In a robot's spring balancer this rod joins the plate that compresses the springs to the eye pinned on the arm. Take the plate's front face as zero. Behind it the plate has a 30 mm bore, 28 mm long, then a lock nut M30 × 2, 30 mm high; a lid closes the can 78 mm behind zero. In front, a bronze bush guides the rod from 376 to 458 mm, and its bore can be made to suit up to about 45 mm. The eye's end face sits at 501 mm, with a thread M28 × 1.5, 29 mm deep. The pull varies between 17 and 31 kN with every stroke, and the rod slides out by up to 215 mm, in dusty air, for two shifts a day. Build rate: 300 a year.

The load is pure tension that never reverses, so buckling plays no part and C45 is strong enough. The thinnest section is the 25.7 mm undercut behind the eye's thread: 31,000 / 519 = 60 MPa. At the nut's end the undercut is 27 mm and sees 54 MPa.

The shank is 40 mm, larger than both threads, so it forms a shoulder at each end. One meets the plate, the other the eye's face, and both can be tightened hard. It runs the full 501 mm, so the bush always bears on plain shank, even with the rod drawn out 215 mm. That surface slides in dust, so it is ground, at 39.92 mm for a 40 mm bush. Grinding alone leaves C45 soft, and grit caught in the bronze would score it, so before it is ground, the shank is induction-hardened to at least 55 HRC, 1 to 2 mm deep. Over the whole stroke the bush touches it from 161 to 458 mm; it is hardened from 150 to 470 mm, which leaves both shoulders and the threads soft.

A short seat of 30.03 mm centres the rod tightly in the plate. The tail ends 63 mm behind the plate's face, 15 mm clear of the lid. Everything is turned about one axis.

CAD program (CadQuery, mm):

```python
"""Balancer rod. It lies along Z, with the eye's end toward +Z. Zero is the axis of the pins on which the can swings, so the plate's front face lies at z = -162."""

import math
import cadquery as cq

SHOULDER_X, SHOULDER_Z = 312, 680
POSE = {"J1": -1, "J2": -2, "J3": 16, "J4": 0, "J5": 76, "J6": -1}
PRESS = 0.03


def polar(r, angle):
    return r * math.cos(math.radians(angle)), r * math.sin(math.radians(angle))


PIVOT_X = -310
PIVOT_Z = 632
CRANK = 215  # from J2 to the rod's pin, which lies on the line to the can's pins when the arm is upright
CRANK_ANGLE = math.degrees(math.atan2(SHOULDER_Z - PIVOT_Z, SHOULDER_X - PIVOT_X))
EYE_AT = cq.Vector(SHOULDER_X - PIVOT_X, SHOULDER_Z - PIVOT_Z) + cq.Vector(*polar(-CRANK, CRANK_ANGLE - POSE["J2"]))
CAN_FRONT = 264
SPRING_LENGTH = 448
ROD_D, ROD_THREAD = 40, 30  # the shank is induction-hardened from z = -12 to 308, to at least 55 HRC and 1 to 2 deep, and then ground
ROD_EYE = 70
EYE_THREAD = 28
EYE_DEEP = 29
PLATE_BOSS = 22
NUT_HIGH = 30
PLATE_Z = CAN_FRONT - SPRING_LENGTH
NUT_SEAT = PLATE_Z - 6  # sunk in the plate, so that the plate would land on the can's floor before the rod's tail reached the lid
ROD_END = round(EYE_AT.Length) - ROD_EYE
ROD_THREADS = [(NUT_SEAT - NUT_HIGH - 5, NUT_SEAT + 2), (ROD_END + 5, ROD_END + EYE_DEEP - 1)]

edge = 1  # chamfer
tail_r = ROD_THREAD / 2
seat_r = (ROD_THREAD + PRESS) / 2
shank_r = (ROD_D - 0.08) / 2
eye_r = EYE_THREAD / 2
tail, tail_end = ROD_THREADS[0]
eye_start, tip = ROD_THREADS[1]
shoulder = PLATE_Z + PLATE_BOSS

# Half section, as (r, z)
section = [
    (0, tail),
    (tail_r - edge, tail),
    (tail_r, tail + edge),
    (tail_r, tail_end),
    (27 / 2, tail_end),
    (27 / 2, NUT_SEAT + 8),
    (seat_r, NUT_SEAT + 8),
    (seat_r, shoulder),
    (shank_r - edge, shoulder),
    (shank_r, shoulder + edge),
    (shank_r, ROD_END - edge),
    (shank_r - edge, ROD_END),
    (25.7 / 2, ROD_END),
    (25.7 / 2, eye_start),
    (eye_r, eye_start),
    (eye_r, tip - edge),
    (eye_r - edge, tip),
    (0, tip),
]

result = cq.Workplane("XZ").polyline(section).close().revolve(360, (0, 0), (0, 1))
```
